Background: a boat's mast carries a radio antenna and a side light well out to port, clear of the other equipment.

Requirements, from the mast's centre; x aft, y outboard, mm:
- The masthead's side is at y 38. Beside it a ledge offers M5 threads at x −20, 36 and 92, y 60.
- Antenna: 16 mm stud at x 56, y 374; 0.30 kg.
- Side light: 10 mm stud at x 69, y 445; 46 across, 0.10 kg.
- A bracing strip from the mast is screwed down with an M4 at x 41, y 318.
- Jolts of 3 g up and down; wind, spray and sun.
- Leads run along the underside.
- 40 a year.

Everything lies in one plane, so a flat plate does it: 8 mm 6061, cut by laser, drilled in a jig and anodised.

The outline follows the bending. It is 210 mm wide at the root, where three screws hold it, and tapers to a 33 mm radius round the light. The root stops at y 41, 3 mm off the masthead, so the plate lies flat on the ledge.

A rounded triangular window saves weight. Across its wide end some 84 mm of plate remain. Antenna, light and the arm's own 1.1 kg give about 8 N m at 3 g, or 9 MPa there, even without the bracing strip.

The stud holes are 16.3 and 10.3 mm, close enough to place antenna and light. The screw holes have normal clearance.

CAD program (CadQuery, mm):

```python
"""Port arm. It is mirrored from the starboard side, so outboard is -y in the result; z = 0 is its underside."""

import cadquery as cq

CLEARANCE = {3: 3.4, 4: 4.5, 5: 5.5, 6: 6.6, 8: 9, 10: 11}
LUG_SCREWS = [(-20, 60), (36, 60), (92, 60)]
SCREW_OFF = 41
ARM_T = 8
ARM_ROOT, ARM_TIP, ARM_TIP_R = (-89, 121, 41), (69, 462), 33
ARM_WINDOW = [(-38, 96), (69, 96), (38, 280)]
ROD_AT = (56, 374)
LIGHT_AT = (69, 445)
STAY_Y = 318


def arm(rods):
    """An arm as it lies to starboard, with holes for N-type bulkhead bases and a light's M10 stud."""
    front, back, root = ARM_ROOT
    x, y = ARM_TIP
    window = cq.Workplane("XY").polyline(ARM_WINDOW).close().extrude(ARM_T).edges("|Z").fillet(7)
    plate = (
        cq.Workplane("XY")
        .moveTo(x + ARM_TIP_R, y)
        .threePointArc((x, y + ARM_TIP_R), (x - ARM_TIP_R, y))
        .lineTo(front, root)
        .lineTo(back, root)
        .close()
        .extrude(ARM_T)
        .edges("|Z")
        .edges("<Y")
        .fillet(5)
        .cut(window)
    )
    return (
        plate.faces(">Z")
        .workplane(origin=(0, 0, 0))
        .pushPoints(LUG_SCREWS)
        .hole(CLEARANCE[5])
        .pushPoints([(SCREW_OFF, STAY_Y)])
        .hole(CLEARANCE[4])
        .pushPoints(rods)
        .hole(16.3)
        .pushPoints([LIGHT_AT])
        .hole(10.3)
    )


result = arm([ROD_AT]).mirror("XZ")
```
